The wrist of a spray robot rolls on this part. Measure from the rear face of the wrist housing, backwards unless I say ahead.

The housing takes a 62 mm pilot, up to 9 mm deep, and six M5 on a 77 mm circle, driven from behind. Two thin bearings, 50 × 65 × 7, carry the shaft at 22 to 29 and 45 to 52 mm; it must hold their inner rings endways. A lip seal for a 60 mm shaft runs at 13 to 21 mm. From 2 to 13 mm there is a recess 91 mm across to turn in.

The drive comes through a 40 mm tube that ends at 27 mm, with up to 60 N m. A 30 mm tube passes through the middle and turns separately; its bearing, 30 × 42 × 7, sits 2 to 9 mm ahead.

The overhung wrist and gun bend the shaft with about 40 N m. Wet glaze outside; 40 a year.

Everything here is concentric, so the shaft is turned and bored from C45 hollow bar. The bearing seat and the seal's track are ground. A lip beside wet, gritty glaze wants about 55 HRC and no rust, and bare C45 has only about 200 HB and rusts. So the track carries 0.05 mm of hard chrome, of about 900 HV, ground to 60 mm. The steel under it is 59.9 mm, and all the rest of the shaft is masked while the track is plated.

The drive tube is bonded into a bore 40 mm long. At 60 N m the bond sees 2T / (π d² L) = 120,000 / (π × 1,600 × 40) = 0.6 MPa, so it needs neither key nor pin.

The bearings' centres are 23 mm apart, and 40 N m loads them with 40 / 0.023 = 1.7 kN. A 54 mm shoulder stops the front ring. A circlip in a 47 mm groove holds the rear one and leaves 3.5 mm of wall over the bore.

Next comes the 60 mm seal track, then a 90 mm flange that turns in the 91 mm recess. Its six screw heads are sunk 5.5 mm from behind. A short pilot ahead of the flange centres the housing, and its bore holds the 30 mm tube's bearing.

The model, in CadQuery:

```python
"""Roll shaft. z runs forward from the elbow's axis; the wrist housing's rear face is at z = 892, so the brief's distances are 892 - z."""

import cadquery as cq

SEAT = 0.01
PLAY = 0.04
BITE = 0.02
BOND = 0.05
FOREARM = 1050
BELOW = (0, 0, -1)
# sealed and greased for life, with C3 play for their tight seats
THIN_30_OUTSIDE, THIN_30_WIDTH = 42, 7
THIN_50_BORE = 50
CLIP_50_GROOVE = 47  # groove diameter
NOSE_AT = 840
ROLL_FLANGE_D = 90
ROLL_SEAL_AT = 871
CROSS_AT = 105
MITRE_BACK = 44
OUTER_TUBE_D, OUTER_TUBE_END = 40, 865
HOUSING_REAR, ROLL_PILOT = 892, 62
ROLL_BOLT_PCD, ROLL_BOLT_COUNT = 77, 6
ROLL_SEAL_TRACK = 60  # the track is 60 over its hard chrome, 0.05 thick
edge = 0.5

REAR, FRONT = 825, FOREARM - CROSS_AT - MITRE_BACK
FLANGE_REAR = 880
tail_r = (THIN_50_BORE - 1) / 2
seat_r = (THIN_50_BORE + SEAT) / 2
groove_r = CLIP_50_GROOVE / 2
track_r = ROLL_SEAL_TRACK / 2
flange_r = ROLL_FLANGE_D / 2
pilot_r = (ROLL_PILOT - PLAY) / 2
tube_r = (OUTER_TUBE_D + BOND) / 2
bore_r = 37 / 2
bearing_r = (THIN_30_OUTSIDE - BITE) / 2

# A lathe profile of (radius, z) corners, counter-clockwise, with its square outer corners chamfered.
profile = [
    # outside, from the rear to the front
    (tail_r - edge, REAR),
    (tail_r, REAR + edge),
    (tail_r, NOSE_AT - 5),
    (seat_r, NOSE_AT - 5),
    (seat_r, NOSE_AT - 2.15),
    (groove_r, NOSE_AT - 2.15),
    (groove_r, NOSE_AT),
    (seat_r, NOSE_AT),
    (seat_r, 870),
    (54 / 2, 870),
    (54 / 2, ROLL_SEAL_AT),
    (track_r - edge, ROLL_SEAL_AT),
    (track_r, ROLL_SEAL_AT + edge),
    (track_r, FLANGE_REAR),
    (flange_r - edge, FLANGE_REAR),
    (flange_r, FLANGE_REAR + edge),
    (flange_r, HOUSING_REAR - edge),
    (flange_r - edge, HOUSING_REAR),
    (pilot_r, HOUSING_REAR),
    (pilot_r, FRONT - edge),
    (pilot_r - edge, FRONT),
    # bore, from the front to the rear
    (bearing_r + edge, FRONT),
    (bearing_r, FRONT - edge),
    (bearing_r, FRONT - THIN_30_WIDTH),
    (bore_r + edge, FRONT - THIN_30_WIDTH),
    (bore_r, FRONT - THIN_30_WIDTH - edge),
    (bore_r, OUTER_TUBE_END),
    (tube_r, OUTER_TUBE_END),
    (tube_r, REAR + edge),
    (tube_r + edge, REAR),
]

piece = cq.Workplane("XZ").polyline(profile).close().revolve(360, (0, 0), (0, 1))

# bolt holes, counterbored from the flange's rear face
flange_face = cq.Workplane(cq.Plane((0, 0, FLANGE_REAR), (1, 0, 0), BELOW))
piece = (
    piece.copyWorkplane(flange_face)
    .polarArray(ROLL_BOLT_PCD / 2, 0, 360, ROLL_BOLT_COUNT)
    .cboreHole(5.5, 9.5, 5.5)
)

result = piece
```
